Design the top cover for the front of a crop spraying drone. It carries instruments but no arm loads. Datum: centre line, y aft, z up from the joint with the metal tray below.
- Tray screws: M4 at (±158, -183), (±77, -187) and (±122, -62).
- Arms leave at (0, -300) and (±255, -152), z 25, on 45 x 48 mm hinge blocks. The side arms swing 120° aft, the nose arm 70° down. The side arms point 26° forward and 6° up, and their hinge blocks are rolled 11° about the arm, so that they fold over the rear arms.
- A dry bay in the tray, x ±104, y -158 to -46, closes against the cover with a 3 mm sponge gasket squeezed to 2 mm. The cover ends at y -46 too; a lift-out tank stands from y -43.
- On top: a 96 x 60 mm flight controller at y -98, its underside at z 65, holes 88 x 52 mm apart. A hood over it takes screws at (±55, -144) and (±55, -72), and seals to the roof with a like gasket round x ±65, y -160 to -59. Cables come up from the bay.
- Two 60 g aerials at (±184, -140), two M3 screws each, 14 mm to either side of the aerial's centre and 13 mm forward. The lead goes down 20 mm forward of the centre.
- Sun, rain, hosing, chemicals. Yearly need: 10,000.

The arms load only the tray, so this piece can be a thin moulding. Glass-filled nylon with 2 mm walls stays stiff in the sun, and ribs 8 mm deep brace the roof near the aerials.

The roof lies 60 mm above the joint and rolls down to the rim. Openings in the rim let the arms swing. Inner walls follow the tray's bay and stop 2 mm short of the joint, which is the gasket's squeezed height.

The outer screws are 316 mm apart, and moulded nylon shrinks unevenly over such a length. The M4 screws therefore pass through 4.8 mm holes, at the bottom of wells 9.5 mm wide. In closed wells rain or spray would stand up to 57 mm deep over the screws. Each well has a slot 3 mm wide through the aft side of its wall, from the joint up to z 5, which lets the water down into the tray outside the bay.

Four posts hold the flight controller 5 mm above the roof, and a fifth supports its middle. A 94 x 22 mm hatch in front of the board lets its cables up from the bay. Small notches in the bay's side walls take glands for the aerial leads.

The model, in FreeCAD:

```python
"""Front shell. The joint with the tray lies at z 470."""

import math

import FreeCAD as App
import Part
from FreeCAD import Vector

DRAFT = 1
CLEAR = {3: 3.4, 4: 4.5, 5: 5.5, 6: 6.6}  # ISO 273 medium
X, Y, Z = Vector(1, 0, 0), Vector(0, 1, 0), Vector(0, 0, 1)


def left(p):
    return (-p[0], *p[1:])


def both(spots):
    """These spots, and their mirror images left of the centre line."""
    return [*spots, *(left(p) for p in reversed(spots) if p[0])]


def rect(x0, x1, y0, y1):
    return [(x0, y0), (x1, y0), (x1, y1), (x0, y1)]


def centred(length, width, x=0, y=0):
    return rect(x - length / 2, x + length / 2, y - width / 2, y + width / 2)


FRONT_FACE, FRONT_HEADING, FRONT_RISE, FRONT_LEAN = (255, -152, 495), 26, 6, 11
# face, heading, rise, side, lean
NOSE_ARM = ((0, -300, 495), -90, 3, 0, 0)
FRONT_RIGHT_ARM = (FRONT_FACE, -FRONT_HEADING, FRONT_RISE, 1, FRONT_LEAN)
FRONT_LEFT_ARM = (left(FRONT_FACE), 180 + FRONT_HEADING, FRONT_RISE, -1, FRONT_LEAN)
FRONT_ARMS = [NOSE_ARM, FRONT_RIGHT_ARM, FRONT_LEFT_ARM]
PIVOT = (-26, 10)
PIVOT_HEAD_D = 13
ROOT_MOUTH = -48
WALL = 2
SEAM_Z = 470
FRONT_TOP = 530
SPLIT_Y = -46
WING = both([(0, -245, 60), (125, -222, 150), (238, -181), (265, -127), (214, -62, 20), (201, SPLIT_Y)])
WING_TOP = both([(0, -196, 60), (120, -184, 150), (241, -168), (261, -127), (211, -64, 20), (199, SPLIT_Y - 3)])
SNOUT = both([(34, -298), (50, -240, 20), (54, -170)])
FRONT_POSTS = both([(158, -183), (77, -187), (122, -62)])
POST_WELL_D = 9.5
POST_SEAT = 3
BOARD_POST_D = 6.5
POST_CLEAR = 4.8  # ISO 273 coarse, for the shrinkage of the nylon shells
BAY_X = 104
BAY_FRONT = -158
BAY_SEAL = 2
GASKET_W = 4
GLAND_Z = 461
GLAND_T = 7
GLAND_WALL = 2
COAX_BORE = 1.2
RTK_SPOTS, RTK_SCREWS, RTK_LEAD = both([(184, -140)]), [(-14, -13), (14, -13)], (0, -20)
NOSE_SCREWS = both([(55, -144), (55, -72)])
HATCH = rect(-47, 47, -153, -131)
FLIGHT_AT = (0, -98, 535)
FLIGHT_HOLES = centred(88, 52)


def tan(degrees):
    return math.tan(math.radians(degrees))


def outline(points, r=0, inset=0, z=0):
    """A wire through anticlockwise corners (x, y) or (x, y, radius), rounded and drawn in by inset."""
    spots, corners = [Vector(p[0], p[1], z) for p in points], []
    for k, spot in enumerate(spots):
        a = (spot - spots[k - 1]).normalize()
        b = (spots[(k + 1) % len(spots)] - spot).normalize()
        turn = math.atan2(a.cross(b).z, a.dot(b))
        spot = spot + Vector(-a.y - b.y, a.x + b.x, 0) * (inset / (1 + a.dot(b)))
        radius = points[k][2] if len(points[k]) > 2 else r
        if radius:
            radius = max(radius - inset * math.copysign(1, turn), 0.4)
            run = radius * math.tan(abs(turn) / 2)
            middle = spot + (b - a).normalize() * (radius / math.cos(turn / 2) - radius)
            corners.append((spot - a * run, middle, spot + b * run))
        else:
            corners.append((spot,))
    edges = []
    for corner, following in zip(corners, corners[1:] + corners[:1]):
        if len(corner) > 1:
            edges.append(Part.Arc(*corner).toShape())
        edges.append(Part.makeLine(corner[-1], following[0]))
    return Part.Wire(edges)


def pad(points, z0, z1, r=0, draft=DRAFT, inset=0, on=App.Placement()):
    """An outline raised or sunk from z0 to z1; it narrows by the draft on the way."""
    start = outline(points, r, inset, z0)
    if draft:
        end = outline(points, r, inset + abs(z1 - z0) * tan(draft), z1)
        solid = Part.makeLoft([start, end], True, True)
    else:
        solid = Part.Face(start).extrude(Vector(0, 0, z1 - z0))
    return solid.transformed(on.toMatrix())


def cones(spots, d, z0, z1, draft=0):
    height, way = abs(z1 - z0), Vector(0, 0, math.copysign(1, z1 - z0))
    if draft:
        return [Part.makeCone(d / 2, d / 2 - height * tan(draft), height, Vector(x, y, z0), way) for x, y in spots]
    return [Part.makeCylinder(d / 2, height, Vector(x, y, z0), way) for x, y in spots]


def crowned(base, crown, z0, z1, r, inset, fullness):
    """A skin that rises from one outline and rolls over to a smaller one."""
    sections, last = [], math.radians(78)
    for k in range(6):
        rise = math.sin(last * k / 5) / math.sin(last)
        share = fullness * (1 - math.cos(last * k / 5)) / (1 - math.cos(last)) + (1 - fullness) * rise
        points = [(p[0] + (q[0] - p[0]) * share, p[1] + (q[1] - p[1]) * share, *p[2:]) for p, q in zip(base, crown)]
        sections.append(outline(points, r, inset, z0 + (z1 - z0) * rise))
    return Part.makeLoft(sections, True, False, False, 8)


ALONG_X = App.Placement(Vector(), App.Rotation(Vector(1, 1, 1), 120))  # sketch (y, z), depth x
FLIP = App.Placement(Vector(), App.Rotation(X, 180))


def hinge_frame(arm):
    face, heading, rise, side, lean = arm
    roll = lean if side > 0 else 180 - lean
    return App.Placement(Vector(*face), App.Rotation(Z, heading) * App.Rotation(Y, -rise) * App.Rotation(X, roll))


def front_skin(inset=0):
    z = FRONT_TOP - inset
    snout = pad(SNOUT, SEAM_Z, z, 7, 5, inset)
    return snout.fuse(crowned(WING, WING_TOP, SEAM_Z, z, 7, inset, 0.75)).removeSplitter()


def arm_gates(arms):
    """The openings in which the arms swing."""
    gates = []
    for face, heading, rise, side, lean in arms:
        plan = App.Placement(Vector(face[0], face[1], 0), App.Rotation(Z, heading))
        if not side:
            points = rect(-12, 8, -27, 27)
            z = face[2] + 25
        else:
            reach = (-75, 64)
            points = [(-10, -27), (8, -27), (8, reach[1] + 6), reach, (ROOT_MOUTH - 4, 20)]
            points = points if side > 0 else [(x, -y) for x, y in reversed(points)]
            z = face[2] + 29
        gates.append(pad(points, SEAM_Z, z, 2, 2, on=plan))
    return gates


def pivot_spots(arms, z):
    """Where the side arms' hinge pins point through the shell."""
    spots = []
    for arm in arms:
        if arm[3]:
            frame = hinge_frame(arm)
            at = frame.multVec(Vector(PIVOT[0], PIVOT[1], 0))
            axis = frame.Rotation.multVec(Z)
            at = at + axis * ((z - at.z) / axis.z)
            spots.append((at.x, at.y))
    return spots


def ribs(lines, z0, z1, thick=2.2, draft=DRAFT):
    """Ribs from point to point, on both sides of the centre line."""
    webs = []
    for a, b in {*lines, *((left(b), left(a)) for a, b in lines)}:
        angle = math.degrees(math.atan2(b[1] - a[1], b[0] - a[0]))
        on = App.Placement(Vector(a[0], a[1], 0), App.Rotation(Z, angle))
        webs.append(pad(rect(0, math.dist(a, b), -thick / 2, thick / 2), z0, z1, draft=draft, on=on))
    return webs


FRONT_BAY = rect(-BAY_X - GASKET_W / 2, BAY_X + GASKET_W / 2, BAY_FRONT - GASKET_W / 2, SPLIT_Y)
FEEDER_GLANDS = [App.Placement(Vector(x, y, 2 * SEAM_Z + BAY_SEAL - GLAND_Z), App.Rotation()) * FLIP for x, y in both([(BAY_X, -142)])]
WALLS = [((BAY_X, SPLIT_Y), (BAY_X, BAY_FRONT - 1)), ((-BAY_X, BAY_FRONT), (BAY_X, BAY_FRONT))]
ROOF_RIBS = [((146, -54), (146, -174)), ((BAY_X, -112), (160, -112)), ((-196, -84), (196, -84))]


def gland_outline(bore):
    r = bore / 2 + GLAND_WALL
    return both([(r - 0.4, -r, 2), (r + 0.2, SEAM_Z - GLAND_Z)])


def gland_notch(place, bore):
    return pad(gland_outline(bore), -GLAND_T / 2, GLAND_T / 2, draft=0, on=place * ALONG_X)


def gasket_room():
    return pad(FRONT_BAY, SEAM_Z, SEAM_Z + BAY_SEAL, draft=3, inset=-0.5)


def shell():
    """A cover; no load of the arms passes through it."""
    room = front_skin(WALL)
    room = room.cut(ribs(ROOF_RIBS, FRONT_TOP, FRONT_TOP - 10))
    room = room.cut(ribs(WALLS, SEAM_Z, FRONT_TOP, thick=WALL, draft=-0.55))
    room = room.cut(cones(FRONT_POSTS, POST_WELL_D + 4.4, SEAM_Z, FRONT_TOP, -0.6)).removeSplitter()

    piece = front_skin().cut(room)
    piece = piece.cut([*arm_gates(FRONT_ARMS), gasket_room()]).removeSplitter()
    piece = piece.cut(cones(FRONT_POSTS, POST_WELL_D, SEAM_Z + POST_SEAT, FRONT_TOP, -0.6))
    piece = piece.cut(cones(FRONT_POSTS, POST_CLEAR, SEAM_Z, SEAM_Z + POST_SEAT))
    piece = piece.cut(cones(pivot_spots(FRONT_ARMS, FRONT_TOP - WALL), PIVOT_HEAD_D, FRONT_TOP - WALL - 0.5, FRONT_TOP))
    return piece.removeSplitter()


FLIGHT_SCREWS = [(FLIGHT_AT[0] + x, FLIGHT_AT[1] + y) for x, y in FLIGHT_HOLES]
SHOULDER_SEAM, SHOULDER_DIMPLES = ((136, -50), (113, -232)), both([(246, -128), (232, -160)])

seams = Part.makeCompound(ribs([SHOULDER_SEAM], FRONT_TOP + 1, SEAM_Z + 2, 2.2, 0.55))
seams = seams.cut(front_skin(0.6))

piece = shell()
# drains of the screws' wells, clear of the screws' heads
piece = piece.cut([pad(rect(x - 1.5, x + 1.5, y + 4.3, y + 8), SEAM_Z, SEAM_Z + POST_SEAT + 2) for x, y in FRONT_POSTS])
piece = piece.cut(pad(HATCH, FRONT_TOP, FRONT_TOP - WALL, 6))
piece = piece.cut([gland_notch(place, COAX_BORE) for place in FEEDER_GLANDS])
piece = piece.fuse(cones([*FLIGHT_SCREWS, FLIGHT_AT[:2]], BOARD_POST_D, FLIGHT_AT[2], FRONT_TOP, -DRAFT)).removeSplitter()
piece = piece.cut(cones(FLIGHT_SCREWS, 2.3, FLIGHT_AT[2], FRONT_TOP - WALL - 1))
rtk_screws = [(x + u, y + v) for x, y in RTK_SPOTS for u, v in RTK_SCREWS]
piece = piece.cut(cones([*NOSE_SCREWS, *rtk_screws], CLEAR[3], FRONT_TOP, FRONT_TOP - WALL))
piece = piece.cut(cones([(x + RTK_LEAD[0], y + RTK_LEAD[1]) for x, y in RTK_SPOTS], 7, FRONT_TOP, FRONT_TOP - WALL))
piece = piece.cut(cones(SHOULDER_DIMPLES, 4.5, FRONT_TOP, FRONT_TOP - 0.8, 10))
piece = piece.cut(seams)

result = piece.removeSplitter()
Part.show(result)
```
